Link between a robot's shoulder and elbow, beside both joints. Datum: shoulder axis along y; elbow axis at z 870.
- Shoulder reducer: face y −125, pilot 222; twelve M16 on 186 mm, in fours about 30°, 150°, 270°. Neck 250 across to y −110; turret ends at y −90.
- Elbow reducer: face y −136, pilot 160; twelve M10 on 134 mm, fours about 90°, 210°, 330°. Neck 182 to y −122; housing ends at y −116.
- Hard rings under the heads, 230 and 162 across.
- The arm closes each reducer's open middle: an O-ring in the reducer, 68 across, seals on the face.
- Covers at y −222: six M6 each on 298 and 206 mm.
- A 19 mm harness enters and leaves on the axes.
- Stop sleeves touch the flanks: 48 across, centre (158, 140); 34 across, centres (±111, 716), reaching y −152. A stop buffer, 40 across at y −150, meets the −x flank near z 250.
- Moments: 7,500 N m at shoulder, 3,060 at elbow.
- Hoisting point; 8 mm gauge slots at both near rims, in line with the neighbours' at zero: at 90° on the shoulder, 180° on the elbow.
- Light; 300 a year.

Low weight and an inside route for the harness both point to a hollow aluminium casting: A356, sand cast round one long core, then milled.

The beam is a rounded box with 16 mm walls. It narrows from 304 mm at the shoulder to 170 mm at z 570 and widens again to the elbow, with flanks placed to meet the stop sleeves. At the narrowest place the moment is about 4,600 N m. A box 170 × 92 mm has a modulus near 288,000 mm³, so it sees about 16 MPa, a little more with its rounded corners.

The reducers bolt to floors 25 and 20 mm thick. Their screws go in from the open far side, where the covers later close the harness room. Two windows in the near face, 56 and 36 mm, support the core and let its sand out.

A cast lug with a 26 mm hole takes the hoist. It starts at y −156, so the elbow's stop pin passes it.

The part in FreeCAD (millimetres):

```python
"""Lower arm."""

import FreeCAD as App
import Part
from FreeCAD import Vector
import math

LOWER_ARM = 870
CENTRE = (0, 0)
ELBOW_AT = (0, LOWER_ARM)
STOCK = 3
DRAFT = math.tan(math.radians(1.5))
PRINT = 35  # how far a core stands out into the mould
LEAD_IN = 0.5
DRILL_POINT = 140
CLEAR = {10: 11, 16: 17.5}  # ISO 273
ZERO_KEY = (8, 22, 6)
GROUPED = tuple(group + step for group in (30, 150, 270) for step in (-30, -10, 10, 30))
SHOULDER_RV = (250, 222, 186, 16)  # neck, output, output circle, output bolt
ELBOW_RV = (182, 160, 134, 10)
SHOULDER_OUTPUT_FACE, ELBOW_OUTPUT_FACE = 75, 60
DRUM_RADIUS = 165
SHOULDER_FACE = -50
HUB_NEAR, HEAD_NEAR, ARM_FAR, ARM_PARTING = -94, -120, -222, -170
HEAD_RADIUS, ARM_EDGES = 122, (8, 20)
HUB_POCKET, HEAD_POCKET, HUB_FLOOR, HEAD_FLOOR = 272, 180, -150, -156
ARM_WALL = 16
HUB_RING, HEAD_RING = 230, 162  # outside diameters; hard steel under the screws' heads spreads their preload to 110 and 85 MPa
ARM_ROWS = [(30, 152, -102), (120, 140, -104), (210, 120, -111), (300, 103, -118), (390, 92, -122), (480, 86, -123), (570, 85, -124),
            (660, 89, -125), (750, 99, -126), (840, 112, -127)]  # z, half width, near face
ARM_BACK, ARM_FULL = -216, 5
CORE_WINDOWS, WINDOW_FACE = [((0, 320), 56), ((0, 505), 36)], -120
ARM_LUG = (-160, 735)
ELBOW_FACE = -76
Y = Vector(0, 1, 0)


def polar(radius, angle, at=CENTRE):
    return at[0] + radius * math.cos(math.radians(angle)), at[1] + radius * math.sin(math.radians(angle))


def circle_of(diameter, count, at=CENTRE, turn=0):
    """A bolt circle: so many evenly spaced and straddling the axes, or at the angles given."""
    angles = [(k + 0.5) * 360 / count for k in range(count)] if isinstance(count, int) else count
    return [polar(diameter / 2, angle + turn, at) for angle in angles]


def rounded(points, radii):
    """A closed polygon with some of its corners rounded; a radius of 0 leaves a corner sharp."""
    corners = []
    for k, (p, radius) in enumerate(zip(points, radii)):
        if not radius:
            corners.append((p,))
            continue
        a = (points[k - 1] - p).normalize()
        b = (points[(k + 1) % len(points)] - p).normalize()
        half = a.getAngle(b) / 2
        reach = radius / math.tan(half)
        middle = (a + b).normalize() * (radius / math.sin(half) - radius)
        corners.append((p + a * reach, p + middle, p + b * reach))
    edges = []
    for k, corner in enumerate(corners):
        edges.append(Part.LineSegment(corners[k - 1][-1], corner[0]).toShape())
        if len(corner) == 3:
            edges.append(Part.Arc(*corner).toShape())
    return Part.Wire(edges)


def spun(outline, at=CENTRE):
    """A solid of revolution from its half section: (diameter, level) or (diameter, level, corner radius)."""
    x, z = at
    points = [Vector(x + row[0] / 2, row[1], z) for row in outline]
    radii = [row[2] if len(row) == 3 else 0 for row in outline]
    return Part.Face(rounded(points, radii)).revolve(Vector(x, 0, z), Y, 360)


def stud(at, diameter, root, tip):
    """A round boss with draft."""
    return spun([(0, root), (diameter + 2 * DRAFT * abs(tip - root), root), (diameter, tip), (0, tip)], at)


def spline(points, start, end):
    """A cubic spline through points one unit of its parameter apart, with the full end tangents given."""
    inner = list(points)
    for _ in range(40):
        inner[0] = (points[0] * 3 + start - inner[1]) * 0.5
        for k in range(1, len(points) - 1):
            inner[k] = (points[k] * 6 - inner[k - 1] - inner[k + 1]) * 0.25
        inner[-1] = (points[-1] * 3 - end - inner[-2]) * 0.5
    poles = [points[0], points[0] + start * (1 / 3), *inner[1:-1], points[-1] - end * (1 / 3), points[-1]]
    curve = Part.BSplineCurve()
    curve.buildFromPolesMultsKnots(poles, [4] + [1] * (len(points) - 2) + [4], [float(k) for k in range(len(points))], False, 3)
    return curve.toShape()


def section(z, x0, x1, y0, y1, full, parting):
    """A superelliptic outline at height z, widest on the parting, from which both halves lean in."""
    middle, half, edges = (x0 + x1) / 2, (x1 - x0) / 2, []
    for deep in (y1 - parting, y0 - parting):
        lean, points = 2 * DRAFT * abs(deep), []
        for k in range(13):
            c, s = polar(1, 15 * k)
            reach = (abs(c) ** full + abs(s) ** full) ** (-1 / full)
            points.append(Vector(middle + (half - lean * s * reach) * c * reach, parting + deep * s * reach, z))
        ends = [Vector(-lean, way * deep, 0) * math.radians(15) for way in (1, -1)]
        edges.append(spline(points, *ends))
    return Part.Wire(edges)


def bore(at, diameter, top, floor):
    """A round recess from top down to floor."""
    return Part.makeCylinder(diameter / 2, top - floor, Vector(at[0], floor, at[1]), Y)


def tapped(at, level, size, pilot, depth, pilot_depth):
    """A blind tapped hole, drilled in +y from its mouth."""
    end, tip = level + pilot_depth, pilot / 2 / math.tan(math.radians(DRILL_POINT / 2))
    return spun([(0, level - 0.5), (size, level - 0.5), (size, level + depth), (pilot, level + depth), (pilot, end), (0, end + tip)], at)


def zero_slot(at, rim, angle, level):
    """A key slot in the face of a round rim; it runs out of the rim at that angle about its centre."""
    width, length, depth = ZERO_KEY
    inner, outer, top = rim - length + width / 2, rim + width, level + 1
    a, b = Vector(inner, top, -width / 2), Vector(inner, top, width / 2)
    sides = Part.makePolygon([a, Vector(outer, top, -width / 2), Vector(outer, top, width / 2), b])
    end = Part.Arc(b, Vector(inner - width / 2, top, 0), a).toShape()
    slot = Part.Face(Part.Wire(sides.Edges + [end])).extrude(Vector(0, -1 - depth, 0))
    return slot.rotated(Vector(0, 0, 0), Vector(0, -1, 0), angle).translated(Vector(at[0], 0, at[1]))


HUB_SEAT, HEAD_SEAT = SHOULDER_FACE - SHOULDER_OUTPUT_FACE, ELBOW_FACE - ELBOW_OUTPUT_FACE
ARM_ENDS = [(CENTRE, DRUM_RADIUS, HUB_NEAR, HUB_SEAT, HUB_FLOOR, HUB_POCKET, SHOULDER_RV),
            (ELBOW_AT, HEAD_RADIUS, HEAD_NEAR, HEAD_SEAT, HEAD_FLOOR, HEAD_POCKET, ELBOW_RV)]


def arm_beam(wall=0):
    rows = [section(z, wall - half, half - wall, ARM_BACK + wall, near - wall, ARM_FULL, ARM_PARTING) for z, half, near in ARM_ROWS]
    return Part.makeLoft(rows, True, False, False, 8)


def lower_arm_skin():
    skin = arm_beam()
    for (at, radius, near, *_), edge in zip(ARM_ENDS, ARM_EDGES):
        d, top = 2 * radius, near + STOCK
        skin = skin.fuse(spun([(0, top), (d - 3, top), (d + 1, ARM_PARTING), (d - 2, ARM_FAR - STOCK, edge), (0, ARM_FAR - STOCK)], at))
    for at, d in CORE_WINDOWS:
        skin = skin.fuse(stud(at, d + 12, WINDOW_FACE - 12, WINDOW_FACE + STOCK))
    x, z = ARM_LUG
    for reach in (-14, 14):  # the lifting lug
        wires = []
        for level, less in ((0, 0), (reach, 1)):
            y = ARM_PARTING + level
            corners = [Vector(x + 80, y, z - 66 + less), Vector(x + 80, y, z + 76 - less), Vector(x - 50 + 2 * less, y, z - 4)]
            wires.append(rounded(corners, (0, 0, 24 - less)))
        skin = skin.fuse(Part.makeLoft(wires, True, True))
    return skin.removeSplitter()


def lower_arm_room():
    """One core from hub to hub, through which the harness runs."""
    room = arm_beam(ARM_WALL)
    for at, _, _, _, floor, pocket, (neck, *_) in ARM_ENDS:
        room = room.cut(spun([(0, 0), (neck + 44, 0), (neck + 44, floor - 4, 10), (0, floor - 4)], at))
        room = room.fuse(spun([(0, floor - 2), (pocket + 4, floor - 2, 10), (pocket - 2, ARM_FAR - PRINT), (0, ARM_FAR - PRINT)], at))
    for at, d in CORE_WINDOWS:
        room = room.fuse(stud(at, d - 9, WINDOW_FACE - 30, WINDOW_FACE + PRINT))
    return room.removeSplitter()


arm = lower_arm_skin().cut(lower_arm_room())

cuts = []
for (at, radius, near, seat, floor, pocket, unit), ring, turn in zip(ARM_ENDS, (HUB_RING, HEAD_RING), (0, 180)):
    neck, output, output_circle, output_bolt = unit
    rim, high = 2 * radius + 12, near + STOCK + 1
    cuts.append(spun([(0, high), (rim, high), (rim, near), (neck + 8, near), (neck + 8, seat + 6), (output + 2 * LEAD_IN, seat + 6),
                      (output, seat + 6 - LEAD_IN), (output, seat), (0, seat)], at))
    cuts.append(bore(at, rim, ARM_FAR, ARM_FAR - STOCK - 1))
    cuts.append(bore(at, ring + 1, floor, floor - STOCK))
    cuts += [bore(hole, CLEAR[output_bolt], seat + 1, floor - 0.5) for hole in circle_of(output_circle, GROUPED, at, turn)]
    cuts += [tapped(hole, ARM_FAR, 6, 5, 12, 14) for hole in circle_of(pocket + 26, 6, at)]
for at, d in CORE_WINDOWS:
    cuts.append(bore(at, d + 16, WINDOW_FACE + 6, WINDOW_FACE))
    cuts.append(bore(at, d, WINDOW_FACE, WINDOW_FACE - 20.5))
cuts.append(bore(ARM_LUG, 26, ARM_PARTING + 15, ARM_PARTING - 15))
cuts.append(zero_slot(CENTRE, DRUM_RADIUS, 90, HUB_NEAR))
cuts.append(zero_slot(ELBOW_AT, HEAD_RADIUS, 180, HEAD_NEAR))
for at, radius, near, *_ in ARM_ENDS:  # the milled rims are dressed by hand
    cuts.append(spun([(2 * radius - 6, near + 1), (2 * radius, near + 1), (2 * radius, near - 2)], at))
for tool in cuts:
    arm = arm.cut(tool)

result = arm.removeSplitter()
Part.show(result)
```
